- Keeps rain out of a service hatch over a drone's power board.
- The hatch has a groove 5 mm wide and 2 mm deep in its underside. The groove's middle line is a rectangle of 127 x 66 mm with 17.5 mm corner radii.
- The hatch is screwed down until it touches the deck, a 2 mm laminate sheet that bends easily. Its four M3 screws stand outside the groove at (±65, ±32) from the centre.
- The hatch is opened whenever an arm is unplugged, and the gasket must stay with it.
- Outdoor use, up to 45 C.
- Quantity: 150 a year.

Because the hatch bottoms on the deck, the groove alone sets the squeeze. A 3 mm thickness in a 2 mm groove is pressed by a third.

Closed-cell foam suits this. It keeps water out of its own section, and it is soft enough that four screws can close it without bowing the thin deck. Solid rubber squeezed that far would push much harder between the screws.

The band is 4 mm wide on the groove's middle line, which leaves 0.5 mm on each side for the foam to spread into and for laying it by hand. It is cut by laser as one closed ring from flat sheet, so there is no joint to leak and no tool to buy. Both faces are plain, and one is bonded into the groove so the ring lifts off with the hatch.

The model, in CadQuery:

```python
"""Hatch gasket."""

import cadquery as cq

HATCH_OPENING = (120, 59, 14)
FOAM_T = 3
FOAM_W = 4
HATCH_LAND, HATCH_GROOVE = 1, 5  # from the opening's edge to the gasket's groove, and its width


def hatch_loop(beyond=0):
    """The middle line of the hatch's gasket, or a line so far outside it."""
    (length, width, radius), out = HATCH_OPENING, HATCH_LAND + HATCH_GROOVE / 2 + beyond
    return cq.Sketch().rect(length + 2 * out, width + 2 * out).vertices().fillet(radius + out).reset()


thickness = FOAM_T

inside = cq.Workplane("XY").placeSketch(hatch_loop(-FOAM_W / 2)).extrude(thickness)

result = (
    cq.Workplane("XY")
    .placeSketch(hatch_loop(FOAM_W / 2))
    .extrude(thickness)
    .cut(inside)
)
```
